Pilots record their flights with an action camera, which must sit on a drone's nose, tilt by hand and survive a tumble. Positions are from the frame's middle at the deck's upper face, with the nose towards −y.

- Deck screws, M3 × 10 with 6.9 mm flanged heads: (±18.5, −91.5) and (±12.8, −46.5). They also hold the deck and need about 5 mm of thread below its 2.5 mm thickness.
- Camera foot: two prongs that enter 3.2 mm gaps on either side of a 3 mm lug.
- The camera's M5 thumbscrew has 15.4 mm from its collar to its nut. The nut is 8 mm across flats and should stay in place.
- The camera weighs 160 g and presses with 9.8 N at full throttle.
- Propellers sweep 89 mm radius around (±112.5, −96.5); stay outside those circles.
- Vibration should be damped; 50,000 a year.

A rigid mount would pass vibration to the picture and crack in a tumble. TPU damps some of it and bends, and moulding suits the volume.

The base is 2.5 mm thick. With the 2.5 mm deck, that leaves 5 mm of the 10 mm screws in the thread. It is hollowed from below to a 1.2 mm skin, with ribs left between lugs and screws. Its ears follow the screws closely and stay outside the propeller circles.

Three lugs stand at y −79, with the bolt 11 mm above the base. The middle one is 3 mm thick and the outer ones 4.6 mm, so they measure 18.6 mm across. A hexagon pocket 3.2 mm deep brings the nut to 15.4 mm from the collar. An M5 nut may measure as little as 7.78 mm across flats. A pocket drawn from the nominal 8 mm would still be 7.85 mm wide at its floor, so a small nut would be 0.07 mm loose and could drop out. The pocket is therefore drawn from 7.6 mm: it tapers from 7.57 mm at the mouth to 7.45 mm at the floor, and grips every nut by at least 0.2 mm.

The outer lugs spread into the base with 5 mm radii, because sideways knocks bend them there.

The model, in CadQuery:

```python
"""Camera mount."""

import math
import cadquery as cq

NOSE_POST = (18.5, -91.5)
MID_POST = (12.8, 46.5)
M3_MOULDED = 3.4
DRAFT, FINE_DRAFT, SHUT_OFF = 1, 0.5, 3  # degrees, on the moulded pieces: walls; ribs and faces that fit; where steel shuts on steel
LEAN, FINE_LEAN, SHUT_LEAN = (math.tan(math.radians(angle)) for angle in (DRAFT, FINE_DRAFT, SHUT_OFF))
MID_EAR = [(20.3, -42.5, 3), (20.3, -51, 3)]
NOSE_EAR = [(22.4, -87.5, 5), (21.9, -96, 12), (18, -102.3, 9), (12.6, -104, 1), (9.6, -91.5, 9.5)]
MOUNT_T, MOUNT_REAR = 2.5, [(0, -54, 3), (10.5, -41.8, 2.5)]
MOUNT = [*MOUNT_REAR, *MID_EAR, (19, -54, 3), (19, -81.5, 5), *NOSE_EAR]
LUG_Y, LUG_H, LUG_R, LUG_T, OUTER_LUG_T, LUG_GAP, LUG_BORE, LUG_FOOT_R = -79, 11, 6.2, 3, 4.6, 3.2, 5.5, 5
NUT_POCKET_AF, NUT_POCKET, NUT_TAPER = 7.6, 3.2, 1  # for an ISO 4032 M5 nut, 7.78 to 8 across flats, which is pushed in and stays
LUG_FACE = LUG_T / 2 + LUG_GAP + OUTER_LUG_T
MOUNT_SKIN, FOOT_ROOM_X, FOOT_ROOM = 1.2, 7.6, (3, 9.5, 6.5)
MOUNT_ROOMS = [[(0.6, -55.5, 0.5), (8.5, -48.5, 0.5), (10, -52, 0.5), (6.5, -71.5, 0.5), (0.6, -71.5, 0.5)],
               [(12.5, -52, 0.5), (17.5, -52, 0.5), (17.5, -82.5, 0.5), (14.5, -84, 0.5), (11, -82, 0.5), (11, -72.5, 0.5), (9, -71, 0.5)],
               [(0.6, -86.5, 0.5), (9.5, -86.5, 0.5), (14, -90.5, 0.5), (15, -95, 0.5), (19, -97, 0.5), (17, -100.7, 0.5), (13.8, -101.8, 0.5), (10.8, -90, 9), (0.6, -90, 0.5)]]


def both(x, y):
    return [(x, y), (-x, y)]


MOUNT_HOLES = both(*NOSE_POST) + both(MID_POST[0], -MID_POST[1])


def flipped(corners):
    return [(-x, y, r) for x, y, r in reversed(corners)]


def about_y(half):
    """The whole outline of a half that is mirrored left to right."""
    return [c for c in half if c[0] or c[2]] + flipped([c for c in half if c[0]])


def profile(corners, inset=0, plane="XY", origin=(0, 0, 0)):
    """An outline with rounded corners; a clockwise one can be inset."""
    points = [cq.Vector(x, y, 0) for x, y, _ in corners]
    outline = cq.Workplane(plane, origin=origin)
    for i, (_, _, r) in enumerate(corners):
        u = (points[i] - points[i - 1]).normalized()
        v = (points[(i + 1) % len(points)] - points[i]).normalized()
        # normals to the right of the two sides that meet here
        n, m = cq.Vector(u.y, -u.x, 0), cq.Vector(v.y, -v.x, 0)
        bend = math.copysign(r, -u.cross(v).z)
        center = points[i] + (n + m) * (bend / (1 + n.dot(m)))
        start, middle, end = (center + k * (inset - bend) for k in (n, (n + m).normalized(), m))
        outline = outline.lineTo(start.x, start.y) if i else outline.moveTo(start.x, start.y)
        if r:
            outline = outline.threePointArc((middle.x, middle.y), (end.x, end.y))
    return outline.close()


def pairs(*windows):
    return [side for corners in windows for side in (corners, flipped(corners))]


def drafted(corners, high, lean):
    """A solid that rises from the level plane, and narrows by the lean."""
    low_wire = profile(corners).val()
    high_wire = profile(corners, inset=high * lean, origin=(0, 0, high)).val()
    return cq.Solid.makeLoft([low_wire, high_wire], True)


def mount_rooms():
    """The hollows in the underside of the camera mount."""
    width, length, high = FOOT_ROOM
    left, right = FOOT_ROOM_X - width / 2, FOOT_ROOM_X + width / 2
    front, rear = LUG_Y - length / 2, LUG_Y + length / 2
    foot_room = [(left, rear, 0.6), (right, rear, 0.6), (right, front, 0.6), (left, front, 0.6)]
    rooms = [drafted(outline, MOUNT_T - MOUNT_SKIN, LEAN) for outline in pairs(*MOUNT_ROOMS)]
    rooms += [drafted(outline, high, SHUT_LEAN) for outline in pairs(foot_room)]
    return cq.Compound.makeCompound(rooms)


def bolt_room():
    """The bore for the camera's thumbscrew, and the pocket for its nut; both run out past the lugs."""
    bore = (
        cq.Workplane("YZ", origin=(-LUG_FACE, LUG_Y, MOUNT_T + LUG_H))
        .circle(LUG_BORE / 2)
        .extrude(2 * LUG_FACE + 1)
    )
    return (
        cq.Workplane("YZ", origin=(-LUG_FACE - 1, LUG_Y, MOUNT_T + LUG_H))
        .polygon(6, NUT_POCKET_AF / math.cos(math.radians(30)))
        .extrude(NUT_POCKET + 1, taper=NUT_TAPER)
        .union(bore)
    )


bolt_z = MOUNT_T + LUG_H
top = bolt_z + LUG_R
root = LUG_FACE + FINE_LEAN * LUG_H
foot = root + LUG_FOOT_R + 1
front_view = [(0, 1, 0), (foot, 1, 0), (foot, MOUNT_T, 0), (root, MOUNT_T, LUG_FOOT_R), (root - FINE_LEAN * top, MOUNT_T + top, 0), (0, MOUNT_T + top, 0)]

# three lugs: the side view, cut to the front view with its two feet, less the gaps
gaps = (
    cq.Workplane("XY", origin=(0, 0, MOUNT_T))
    .pushPoints(both((LUG_T + LUG_GAP) / 2, LUG_Y))
    .rect(LUG_GAP - 2 * FINE_LEAN * LUG_H, 4 * LUG_R)
    .extrude(top, taper=-FINE_DRAFT)
)
mount = (
    cq.Workplane("YZ", origin=(0, LUG_Y, 0))
    .moveTo(-LUG_R - LEAN * bolt_z, 0)
    .lineTo(LUG_R + LEAN * bolt_z, 0)
    .lineTo(LUG_R, bolt_z)
    .threePointArc((0, top), (-LUG_R, bolt_z))
    .close()
    .extrude(foot, both=True)
    .intersect(profile(about_y(front_view), plane="XZ", origin=(0, LUG_Y, 0)).extrude(2 * LUG_R, both=True))
    .cut(gaps)
    .cut(bolt_room())
)

# the base
holes = cq.Workplane("XY").pushPoints(MOUNT_HOLES).circle(M3_MOULDED / 2).extrude(MOUNT_T)
mount = (
    mount.union(drafted(about_y(MOUNT), MOUNT_T, LEAN))
    .cut(mount_rooms())
    .cut(holes)
)

result = mount
```
